A drawer slide needs something to hang on inside a curved case, and this is it. Four go in each chest, so 1,200 a year.

Measure x from the chest's centre line and y from its neck face. The slide is 35 mm high and 400 long and must be screwed to an upright face at x = 433. Its 3.9 x 25 pan-head screws sit at y = 95, 127, 415 and 447, through 1.2 mm steel. The corner posts face each other at y = 66 and y = 476. At this height their free wood lies between x = 468 and x = 512, and they can be cut up to 30 mm deep.

The worst load is a child on the open, full drawer. It puts 400 N on the front end of the piece, acting at about x = 428. Front and back must hold the slide at the same height.

The slide's face is 35 mm inboard of the posts' usable wood, so the rail has to be wide: 67 mm, from x = 433 to x = 500, and 40 mm high. It is pine, sawn from planed stock.

Each end has a tenon 20 mm thick, the full 40 high and 29.5 long, flush with the outer face. That places it at x = 480 to 500, inside the posts' wood. The load acts 62 mm from the tenon's middle, so it twists the joint by 400 x 0.062 = 25 N·m. The mortise's relieved corners leave about 30 mm of the cheeks' height bearing. On the cheeks alone, without glue, the twist then presses with up to 25,000 / (29.5 x 30² / 6), or about 5.5 MPa. Pine starts to crush across the grain at some 3 to 5 MPa, so the joint relies on its glue. Dowels would leave this twist to far smaller faces.

The tenon's square edges set the slide's height. For them to seat, each mortise is 20.2 x 40.2 mm, with its corners relieved by a 7 mm cutter. Four 2.8 mm pilots, 24.3 mm deep, fix the slide's position. The rail is the same from either end, so one part serves both sides.

The part in FreeCAD (millimetres):

```python
"""Side rail. Carries a slide on its inner face, and has a barefaced tenon in each post.

The origin is on the inner face, at mid-length and mid-height: x = 433, y = 271 in the chest.
"""

import FreeCAD as App
import Part
from FreeCAD import Vector

FRONT_POST_BACK, REAR_POST_FACE = 66, 476
END_PLAY = 0.5
TENON_T = 20
MORTISE_DEPTH = 30
SMALL, LARGE = (3, 20), (4, 45)  # countersunk wood screws
PAN_SHORT, PAN_LONG = (3.9, 13), (3.9, 25)  # pan-head screws of the slides
PILOT = {SMALL: 2.1, LARGE: 2.8, PAN_SHORT: 2.8, PAN_LONG: 2.8}
PILOT_OVER = 0.5
SIDE_SPAN = REAR_POST_FACE - FRONT_POST_BACK
TENON_X, SIDE_RAIL_H = 490, 40
INSIDE_W = 810
WALL = 15
SLIDE_SPACE = 13
SLIDE_T = 1.2
SLIDE_X = INSIDE_W / 2 + WALL + SLIDE_SPACE
TRACK_SCREW_Y = (-176, -144, 144, 176)


def pilot_depth(screw, through):
    return screw[1] - through + PILOT_OVER


rail = Part.makeBox(
    TENON_X + TENON_T / 2 - SLIDE_X,
    SIDE_SPAN,
    SIDE_RAIL_H,
    Vector(0, -SIDE_SPAN / 2, -SIDE_RAIL_H / 2),
)
tenon_span = SIDE_SPAN + 2 * (MORTISE_DEPTH - END_PLAY)
tenons = Part.makeBox(
    TENON_T,
    tenon_span,
    SIDE_RAIL_H,
    Vector(TENON_X - SLIDE_X - TENON_T / 2, -tenon_span / 2, -SIDE_RAIL_H / 2),
)
rail = rail.fuse(tenons).removeSplitter()

pilots = [
    Part.makeCylinder(
        PILOT[PAN_LONG] / 2, pilot_depth(PAN_LONG, SLIDE_T), Vector(0, y, 0), Vector(1, 0, 0)
    )
    for y in TRACK_SCREW_Y
]
rail = rail.cut(pilots)

result = rail
Part.show(result)
```
